Two cranks in a small gripper each swing about 64° at every grip, and each needs a pivot. The crank is 5 mm thick with a hardened 2.06 mm bore. It stands in a 5.1 mm slot in the middle of an aluminium body 20 mm wide.

Use the body's rear face as datum. The pivot goes in from there, and the hole, which we'll cut to suit, may be 17 mm deep at most, because the front stays closed. Nothing may stand out at the rear. The crank's two arms load the pivot with 44 N and 70 N at right angles, at 8 bar. Dealers must be able to pull it out with a hand tool to change worn jaws. It's greased at assembly. We need 3,000 a year.

A plain pin in a blind hole could not be pulled out again, so this one has a threaded head: M2.5, 3 mm long, with a 1.3 mm hexagon socket. Unscrewing it draws the pin out, and it sits flush with the rear face. Medium threadlocker holds it there, and a hand key still undoes it. Without it, the swinging crank drags at the pin, and can turn it until it stands out at the rear. At a friction of 0.2 the drag is 82 × 0.2 × 1 = 16 N mm, and the locked thread, at only 5 MPa in shear, holds π × 2.5 × 3 × 5 × 1.25 = 147 N mm. The threadlocker goes on the pin's thread, not into the hole, where the shank would carry it on into the crank. The grease goes into the crank's bore, not on the pin, so that the threads stay clean and dry. Pulling the pin out breaks the lock and draws grease through the threaded hole, so a dealer who puts it back must first clean both threads with solvent, then put fresh threadlocker on the pin's.

The two arm forces add up to 82 N. Taken at mid-span across the 5.1 mm slot, that bends the 2 mm shank with 82 × 5.1 / 4 = 105 N mm, or about 133 MPa. 42CrMo4 hardened to 45 HRC carries this easily, and the hardness is there for wear in the crank's bore.

The pin is 16.5 mm long, so it reaches almost 4 mm into the body beyond the slot and is held on both sides. Its tip tapers to 1.4 mm, to find the crank's bore, which can't be seen during assembly. It is turned from bar of the thread's size, and the shank is ground after hardening.

CAD program (CadQuery, mm):

```python
"""Pivot pin."""

import cadquery as cq

PIVOT_D = 2
PIVOT_L = 16.5
PIVOT_NOSE = (1.4, 0.8)
PIVOT_SCREW = 2.5                               # this thread gets medium threadlocker, and no grease
PIVOT_SCREW_L = 3
PIVOT_SCREW_CHAMFER = 0.25
PIVOT_SOCKET = (1.3, 1.2)
PIVOT_PILOT = (1.35, 1.6)

socket, depth = PIVOT_SOCKET
hex_socket = (
    cq.Workplane("XY")
    .polygon(6, socket, circumscribed=True)
    .extrude(-depth)
    .rotate((0, 0, 0), (0, 0, 1), 30)
)
pin = (
    cq.Workplane("XZ")
    .polyline([
        (0, 0),
        (PIVOT_SCREW / 2 - PIVOT_SCREW_CHAMFER, 0),
        (PIVOT_SCREW / 2, -PIVOT_SCREW_CHAMFER),
        (PIVOT_SCREW / 2, -PIVOT_SCREW_L),
        (PIVOT_D / 2, -PIVOT_SCREW_L),
        (PIVOT_D / 2, -PIVOT_L + PIVOT_NOSE[1]),
        (PIVOT_NOSE[0] / 2, -PIVOT_L),
        (0, -PIVOT_L),
    ])
    .close()
    .revolve(360, (0, 0), (0, 1))
    .faces(">Z").workplane(origin=(0, 0, 0))
    .hole(*PIVOT_PILOT)
    .cut(hex_socket)
)

result = pin
```
